On a robotic mower, a dish must cover the spinning blades from above and at the side, and move up and down with them. It is fixed to the lower end of the motor's cup, 64.4 mm across, which has four pilot holes for 2.9 mm screws on a 55 mm circle. Measured down from that end face, the blades' undersides run at 17.5 mm and their screw heads end at 20.1 mm. The tips sweep a radius of 112.4 mm at 33 m/s. The hub has a 16 mm neck up to 1.5 mm below the face, and a 36 mm flange that starts at 5 mm. Above the face there is 14.5 mm of room, and round the axis a radius of 125 mm. It meets stones, wet clippings and a hose. Yearly need: 15,000.

Stones will hit this dish, so it should give and not crack. I mould it in polypropylene, 2.5 mm thick, which also doesn't soak up water.

The rim turns down to 20.5 mm below the cup, just past the blade screws' heads, so the blades are shielded from the side. Its inner face stands about 6 mm outside the blade tips. At 121 mm radius outside it keeps 4 mm of the room free. The rim flares downward, which serves as draft.

The underside is smooth, so clippings have little to hold on to. The stiffness comes from eight ribs on top, 5 mm high. A collar, also on top, fits round the cup with 0.3 mm to spare all round. It centres the dish and takes knocks from the side, so that the four screws only have to hold it up. For that, their holes are 3.8 mm wide, which leaves the 2.9 mm screws 0.45 mm all round. The usual 3.3 mm would leave only 0.2 mm, less than the collar has, and the screws would take a knock first. A 5.5 mm pan head still overlaps the wider hole by 0.85 mm all round. A 24 mm hole in the middle clears the hub's neck.

CAD program (FreeCAD, mm):

```python
"""Blade guard, with z up along the cutter's axis. The cup's end face lies at z = 89.5 (CUP_Z), not at 0."""

import math
import FreeCAD as App
import Part
from FreeCAD import Vector

FRAME = 3  # wall of the motor's cup
FINE_DRAFT = 0.6  # bosses, ribs and deep pockets
SCREW_HOLE = 3.8  # for 2.9 mm screws: more play than the collar has, so that the collar takes side knocks
GROUND = 12  # height of the surface that the mower stands on
CUT_HIGH = 60
BLADE_Z = GROUND + CUT_HIGH
GUARD_R = 121
GUARD_Z = 87
CUP_Z = 89.5
CUP_BORE = 58.4


def polar(r, angle):
    return r * math.cos(math.radians(angle)), r * math.sin(math.radians(angle))


def tan(angle):
    return math.tan(math.radians(angle))


def turned(profile):
    """A profile of (radius, z) revolved about the z axis."""
    points = [Vector(r, 0, z) for r, z in profile]
    face = Part.Face(Part.makePolygon(points + points[:1]))
    return face.revolve(Vector(0, 0, 0), Vector(0, 0, 1), 360)


def rib(x0, x1, root, tip, t=1.6):
    """A drafted rib along x from x0 to x1, t thick at its tip."""
    grow = (tip - root) * tan(FINE_DRAFT)
    wedge = Part.makeWedge(x0 - grow, root, -t / 2 - grow, -t / 2, x0,
                           x1 + grow, tip, t / 2 + grow, t / 2, x1)
    # the wedge narrows along y: stand it up along z
    return wedge.rotated(Vector(0, 0, 0), Vector(1, 0, 0), 90)


def around(solid, angles):
    return [solid.rotated(Vector(0, 0, 0), Vector(0, 0, 1), a) for a in angles]


GUARD_HOLES = [polar(27.5, a) for a in (0, 90, 180, 270)]
CUP_D = CUP_BORE + 2 * FRAME

guard = turned([(12, GUARD_Z), (GUARD_R - 6, GUARD_Z), (GUARD_R - 3.8, GUARD_Z - 2), (GUARD_R - 2.5, BLADE_Z - 3), (GUARD_R, BLADE_Z - 3),
                (GUARD_R - 1.4, GUARD_Z - 0.8), (GUARD_R - 5, CUP_Z), (12, CUP_Z)])
guard = guard.multiFuse([
    turned([(CUP_D / 2 + 0.3, CUP_Z - 1), (CUP_D / 2 + 2.1, CUP_Z - 1), (CUP_D / 2 + 2, CUP_Z + 6), (CUP_D / 2 + 0.4, CUP_Z + 6)]),
    *around(rib(CUP_D / 2 + 1, GUARD_R - 8, CUP_Z - 1, CUP_Z + 5), range(0, 360, 45))]).removeSplitter()
guard = guard.cut([Part.makeCylinder(SCREW_HOLE / 2, CUP_Z - GUARD_Z + 2, Vector(x, y, GUARD_Z - 1)) for x, y in GUARD_HOLES])

result = guard
Part.show(result)
```
